A robot's forearm needs a straight member between two aluminium end fittings, 3,000 a year, stiff and light, with wires running loosely inside and cable ties round the outside. Each fitting has a spigot 69.9 mm across and 20 mm long that ends in a 75 mm shoulder; measured from one shoulder, the other lies at 253.5 mm, and both must be square and in line. It carries up to 204 N m in bending or in twist, indoors with splashes, and is never taken off its fittings.

Drawn 6061 tube, 75 mm across with a 3 mm wall, needs work only at its ends, so the outside stays as drawn and flush with the fittings.

Both ends are faced to a length of 253.5 mm and bored to 70 mm over 21 mm. The spigots then go in with 0.05 mm all round for epoxy, and the faces set the length. A 2 mm taper leads from the bored part into the 69 mm inside, so the wall doesn't change at a sharp step.

The bored ends are the weakest, with 2.5 mm of wall: 204,000 × 37.5 / 374,000 = 20 MPa, far below what 6061-T6 bears. In twist the bond sees 204,000 / (35 × π × 70 × 19) = 1.4 MPa, so no screws or pins are needed. A 0.5 mm chamfer inside keeps the edge from scraping off the adhesive. The tube is anodised.

The model, in CadQuery:

```python
"""Forearm tube."""

import cadquery as cq

FOREARM = 392.2


class Small:
    port = 46.7


ELBOW_NECK = 70
FOREARM_R = 37.5
FOREARM_WALL = 2.5
END_COLLAR = 11
END_SPIGOT = 20
FOREARM_LONG = FOREARM - Small.port - ELBOW_NECK - 2 * END_COLLAR

bore = FOREARM_R - FOREARM_WALL
end = [
    (bore - 0.5, END_SPIGOT + 3),
    (bore, END_SPIGOT + 1),
    (bore, 0.5),
    (bore + 0.5, 0),
    (FOREARM_R - 0.3, 0),
    (FOREARM_R, 0.3),
]

tube = (
    cq.Workplane("XZ")
    .polyline(end + [(r, FOREARM_LONG - z) for r, z in reversed(end)])
    .close()
    .revolve(360, (0, 0), (0, 1))
)

result = tube
```
